A drone of 100 kg laden lands on two skids; this is the left one as seen from the front, both legs and the foot. In mm: x to the right in that view, y aft, z up from the ground.

The legs plug into sockets of 28.2 bore under the hull, at (−184, −290, 488) in front and (−178, 318, 532) behind. Both splay 7.8° outward; the front one leans 11° forward and the rear one 11° aft. The sockets begin 9 below those points and end at 52, with M4 cross bolts at 22 and 42. Cross members lie at z 170 in front and z 304 behind. A tee clamps each to the leg, with an M4 bolt through the leg at z 174 in front and z 307 behind.

While the drone is being folded its centre of mass can move back to y 361, and it must not tip. Rough, wet ground. 20,000 a year.

One bent tube makes both legs and the foot without a joint: 6061, 28 × 1.5 mm, bent over a mandrel in the softer T4 temper, then aged to T6 and anodised.

The rear socket sets the leg off at 11°. If it ran straight down, it would meet the ground near y 420. The 70 mm bend uses up about 85 of that, so the flat would end near 335 and the drone would tip. I put a knee at z 440 and sweep the leg back at 29.5° below it. The foot then lies flat from y −298 to 459, which is 98 mm behind the worst centre of mass.

All three bends have the same radius and lie in one plane, so one bending tool makes them; the knee bends the other way, and the tube is turned over for it. The cross-bolt holes are 4.5 mm and are drilled after ageing, when the shape is final. Hard landings still need a drop test.

The part in build123d (millimetres):

```python
"""Left skid, drawn in its own plane: origin at the front socket's point (-184, -290, 488), x aft, y up and 7.8 degrees inward."""

import math
from collections import namedtuple
from build123d import *

PITCH = {3: 0.5, 4: 0.7, 5: 0.8, 6: 1.0, 8: 1.25, 12: 1.75}  # ISO 261, coarse
CLEAR = {3: 3.4, 4: 4.5, 5: 5.5, 6: 6.6, 8: 9}  # ISO 273, medium
FRONT_Z, REAR_Z = (488, 598), (532, 640)
LEG_D, LEG_WALL, LEG_BEND, SPLAY, RAKE = 28, 1.5, 70, 7.8, 11
LEG_TOP = (184, -290)
LEG_GAP = 9
SEAT_L = 52
SEAT_CROSS = (22, 42)
SEAT_RIB = 19.2
REAR_LEG_Y = 318  # clear of the lower rotors
KNEE_Z, HEEL_RAKE = 440, 29.5  # below them the rear legs sweep back, so that it stands with only its front arms folded
CROSSBAR_Z = {-1: 170, 1: 304}
TEE_REACH = 30
TEE_WALL = 4
TEE_PLAY = 0.3
Bore = namedtuple("Bore", "at along d depth kind lead pitch", defaults=("plain", 0, None))  # kind: plain, ream, tap, or nut (tapped through)
UP, DOWN, SIDES = (0, 0, 1), (0, 0, -1), (1, -1)
CUT = Mode.SUBTRACT


def tan(degrees):
    return math.tan(math.radians(degrees))


def polar(r, degrees):
    return r * math.cos(math.radians(degrees)), r * math.sin(math.radians(degrees))


def point(frame, *xyz):
    return (frame * Pos(*xyz)).position


def way(frame, *xyz):
    return point(frame, *xyz) - frame.position


def facing(at, normal, x_dir=None):
    return Plane(at, x_dir=x_dir, z_dir=normal).location


def anticlockwise(points):
    return points if sum(a[0] * b[1] - b[0] * a[1] for a, b in zip(points, points[1:] + points[:1])) > 0 else points[::-1]


def outline(points, r=0):
    with BuildSketch() as sketch:
        Polygon(*anticlockwise(points), align=None)
        if r:
            fillet(sketch.vertices(), r)
    return sketch.face()


def turned(profile, at=Pos(), mode=Mode.ADD):
    """A profile of (radius, z) revolved about z."""
    revolve(at * Plane.XZ.location * outline(profile), Axis(at.position, way(at, *UP)), mode=mode)


def tap_drill(bore):
    """Diameter and depth of the drill that goes before the tap."""
    return round(bore.d - PITCH[bore.d], 1), bore.depth + 2 * PITCH[bore.d]


def drill(bores):
    """Drilled, reamed and tapped holes; threads are plain, at the major diameter."""
    tools = []
    for bore in bores:
        r = bore.d / 2
        steps = [(r + bore.lead, 0), (r, bore.lead)] if bore.lead else [(r, 0)]
        steps.append((r, bore.depth))
        if bore.kind == "tap":
            core, deep = tap_drill(bore)
            steps += [(core / 2, bore.depth), (core / 2, deep)]
        with BuildPart() as tool:
            turned([(0, 0), *steps, (0, steps[-1][1])], facing(bore.at, bore.along))
        tools.append(tool.part)
    add(tools, mode=CUT)


def leg(end, side=1):
    """Top and downward direction of a front (-1) or rear (1) leg."""
    z = (FRONT_Z if end < 0 else REAR_Z)[0]
    x = LEG_TOP[0] - (z - FRONT_Z[0]) * tan(SPLAY)
    drop, out = polar(1, SPLAY)
    return Vector(side * x, LEG_TOP[1] if end < 0 else REAR_LEG_Y, z), Vector(side * out, end * tan(RAKE), -drop).normalized()


def shin(end, side=1):
    """The same of the leg's lower part: a rear leg has a knee."""
    top, down = leg(end, side)
    if end < 0:
        return top, down
    drop, out = polar(1, SPLAY)
    return top + down * ((KNEE_Z - top.Z) / down.Z), Vector(side * out, tan(HEEL_RAKE), -drop).normalized()


def on_leg(end, side, z):
    top, down = shin(end, side)
    return top + down * ((z - top.Z) / down.Z)


def seat_frame(end, side):
    """Level at the top of a leg, with x the way that the leg leans."""
    top, down = leg(end, side)
    return facing(top, UP, (down.X, down.Y, 0))


LEG_LEAN = math.degrees(math.acos(-leg(1)[1].Z))
SEAT_FLANGE = Rot(0, LEG_LEAN, 0)  # the seat's flange, seen from its socket


def tee_frame(end, side):
    """On the leg, z up along it and x toward the crossbar's bolt, which lies on the crossbar's axis."""
    up = -shin(end, side)[1]
    inward = Vector(-side, 0, 0)
    x_dir = (inward - up * inward.dot(up)).normalized()
    return facing(on_leg(end, side, CROSSBAR_Z[end]) + up * (TEE_REACH * inward.dot(up) / inward.dot(x_dir)), up, x_dir)


def skid_frame(side):
    """In the plane of a skid: origin at the top of the front leg, x to the rear, y up."""
    drop, out = polar(1, SPLAY)
    return facing(leg(-1, side)[0], (drop, 0, side * out), (0, 1, 0))


def skid_corners():
    back = skid_frame(1).inverse()
    ends = [leg(end)[0] + leg(end)[1] * LEG_GAP for end in (-1, 1)]
    return [Vector(*tuple(point(back, *p))[:2]) for p in (ends[0], on_leg(-1, 1, LEG_D / 2), on_leg(1, 1, LEG_D / 2), shin(1)[0], ends[1])]


SADDLE_HALF = (LEG_D + TEE_PLAY) / 2 + TEE_WALL


def leg_bolts(end, side):
    """The bolts through a leg, two in its seat and one in its tee: the middle of each, z toward its head, and half its grip."""
    seat = seat_frame(end, side) * SEAT_FLANGE.inverse()
    return [*[(seat * facing((0, 0, -deep), (-1, 0, 0)), SEAT_RIB + (SEAT_L - deep + 3) * tan(1)) for deep in SEAT_CROSS],
            (tee_frame(end, side) * Rot(90 * end * side, 0, 0), SADDLE_HALF)]


def skid_bores(side):
    return [Bore(point(at, 0, 0, LEG_D / 2), way(at, *DOWN), CLEAR[4], LEG_D)
            for end in SIDES for bolt, _ in leg_bolts(end, side) for at in [skid_frame(side).inverse() * bolt]]


side = -1

corners = skid_corners()
with BuildPart() as skid:
    with BuildLine() as path:
        FilletPolyline(*corners, radius=LEG_BEND)
    with BuildSketch(Plane(corners[0], x_dir=UP, z_dir=corners[1] - corners[0])):
        Circle(LEG_D / 2)
        Circle(LEG_D / 2 - LEG_WALL, mode=CUT)
    sweep(path=path.line)
    drill(skid_bores(side))

result = skid.part
```
